This filler joins the edge of a thin copper cup to the metallised end of an alumina tube and closes a vacuum vessel for life; 10,000 are needed a year. With the tube's end face as datum, the tube is 98 mm inside and 110 mm outside with 0.3 mm chamfers, and the cup's square edge, 101.9 mm inside and 103.5 mm outside, stands 0.1 mm off that face, on the filler and on the same axis. Air presses the joint together with about 700 N, and the firing must stay below 824 °C, where earlier joints soften. The vessel is pumped out through this joint in the vacuum furnace, before the filler melts.

The joint needs a filler that wets copper and metallised ceramic below 824 °C. The silver-copper eutectic, with 72% silver, melts at 780 °C, so the foil is made of it and the firing can run at 800 °C. Fine silver melts at 962 °C, and in this firing would melt only where it eats copper from the cup's thin edge.

The piece is stamped from 0.2 mm foil and shown as it ends up, melted. A flat foil would shut the vessel before it is empty, so the foil has 60 dimples, 0.5 mm high with tops of 3.2 by 1.5 mm, evenly spaced along the cup's edge; they keep a gap open for pumping until they melt. Their length lies across the edge, on the middle of the foil, and covers the edge with 0.55 mm to spare on the inside. The program draws the stamping with its dimples when STAMPED is set to true. A 0.1 mm film covers the ceramic from 98.6 to 109.4 mm, which keeps it off both chamfers. A concave fillet of 1.1 mm runs up each side of the cup's edge, so the seal doesn't hang on the 0.8 mm edge alone. The inner fillet ends at 99.7 mm, still on the film.

The foil holds 353 mm³. The film takes 176 mm³ and the two fillets about 168 mm³, so there is enough filler. Some copper dissolves from the cup's edge; the first joints should be cut open to see how much.

CAD program (OpenSCAD, mm):

```openscad
// Seal washer, of silver-copper eutectic foil with 72% silver.
// As melted: a film on the ceramic, and a fillet on each side of the cup's edge.
// The cup's edge is at z = 0 and the cup below it; the tube's end face is at z = 0.1.

$fn = 360;

CERAMIC_D = 110;
CERAMIC_EDGE = 0.3;
CERAMIC_WALL = 6;
CUP_D = 103.5;
CUP_T = 0.8;
CUP_BORE = CUP_D - 2 * CUP_T;
WASHER_D = CERAMIC_D - 2 * CERAMIC_EDGE;
WASHER_BORE = CERAMIC_D - 2 * (CERAMIC_WALL - CERAMIC_EDGE);
WASHER_T = 0.1;
SEAL_FILLET = 1.1;

STAMPED = false;  // true draws the foil before it melts, its dimples standing on the cup's edge
FOIL_T = 0.2;
DIMPLES = 60;
DIMPLE_TOP = [3.2, 1.5];  // across the cup's edge, and along it
DIMPLE_H = 0.5;  // the pumping gap

eps = 0.01;

module braze_washer_profile() {
    translate([WASHER_BORE / 2, 0])
        square([(WASHER_D - WASHER_BORE) / 2, WASHER_T]);
}

// way: 1 for a fillet outside the wall, -1 for one inside it
module seal_fillet_profile(wall, way) {
    toe = wall + way * SEAL_FILLET;
    polygon(concat(
        [[toe, eps], [wall, eps]],
        [for (a = [0 : 3.75 : 90])
            [toe - way * SEAL_FILLET * cos(a), SEAL_FILLET * (sin(a) - 1)]]
    ));
}

// each widens at 45 degrees from its top to the foil's flat
module dimples() {
    flare = 2 * (DIMPLE_H + eps);
    for (k = [0 : DIMPLES - 1])
        rotate([0, 0, k * 360 / DIMPLES])
            translate([(WASHER_D + WASHER_BORE) / 4, 0, 0])
                linear_extrude(height = DIMPLE_H + eps,
                               scale = [1 + flare / DIMPLE_TOP[0], 1 + flare / DIMPLE_TOP[1]])
                    square(DIMPLE_TOP, center = true);
}

module stamped_foil() {
    difference() {
        union() {
            translate([0, 0, DIMPLE_H])
                linear_extrude(height = FOIL_T)
                    difference() {
                        circle(d = WASHER_D);
                        circle(d = WASHER_BORE);
                    }
            dimples();
        }
        translate([0, 0, FOIL_T])
            dimples();
    }
}

if (STAMPED) stamped_foil();
else rotate_extrude()
    union() {
        braze_washer_profile();
        seal_fillet_profile(CUP_D / 2, 1);
        seal_fillet_profile(CUP_BORE / 2, -1);
    }
```
